A hydraulic power pack weighing 30 kg needs a place to stand behind a heavy upright plate at the rear of a transfer cart. Its foot is 130 mm along the cart and 100 across, centred 210 mm behind the plate, and is held from below by two M10 bolts, 82 apart along the cart. Tank and motor stick out to both sides, 8 mm or more above the foot's level. Two triangular gussets, 110 mm long and high, stand on the support at 100 mm to each side of the centreline and tie it to the plate. Floor joints shake the pack with up to 3 g. Forty a year.

With gussets already above it, the support can be a single flat plate: 10 mm S235, laser-cut, welded by one edge and painted with the frame.

It is 280 long, so the whole foot, which ends 275 mm from the upright, has metal under it. The width of 240 leaves 20 mm outside each gusset's middle for its weld. The two free corners are cut off by 40 mm.

Beyond the gussets the plate is a cantilever. At 3 g the pack weighs 0.9 kN and acts 100 mm past their ends: 0.09 kN m on 240 x 10² / 6 mm³, or 22 MPa. That is low enough for years of shaking.

Two plain 11 mm holes lie on the centreline at 169 and 251 mm. The bolts go up through them into the pack, so it can be released from beneath the cart.

The part in CadQuery (millimetres):

```python
"""Pack shelf."""

import cadquery as cq

SIDES = (-1, 1)
PLATE_T = 10  # the shelf's thickness
SNIPE = 20  # half of what is cut off each free corner
SHELF_L = 280
SHELF_W = 240
PACK_OUT, PACK_BOLTS = 210, 82
CLEAR = {3: 3.2, 4: 4.5, 5: 5.5, 8: 9, 10: 11, 12: 13.5, 16: 17.5, 20: 22}

shelf = (
    cq.Workplane("XY", origin=(-SHELF_L, 0, 0))
    .box(SHELF_L, SHELF_W, PLATE_T, centered=(False, True, False))
    .edges("|Z and <X")
    .chamfer(2 * SNIPE)
    .faces(">Z")
    .workplane(origin=(0, 0, 0))
    .pushPoints([(k * PACK_BOLTS / 2 - PACK_OUT, 0) for k in SIDES])
    .hole(CLEAR[10])
)

result = shelf
```
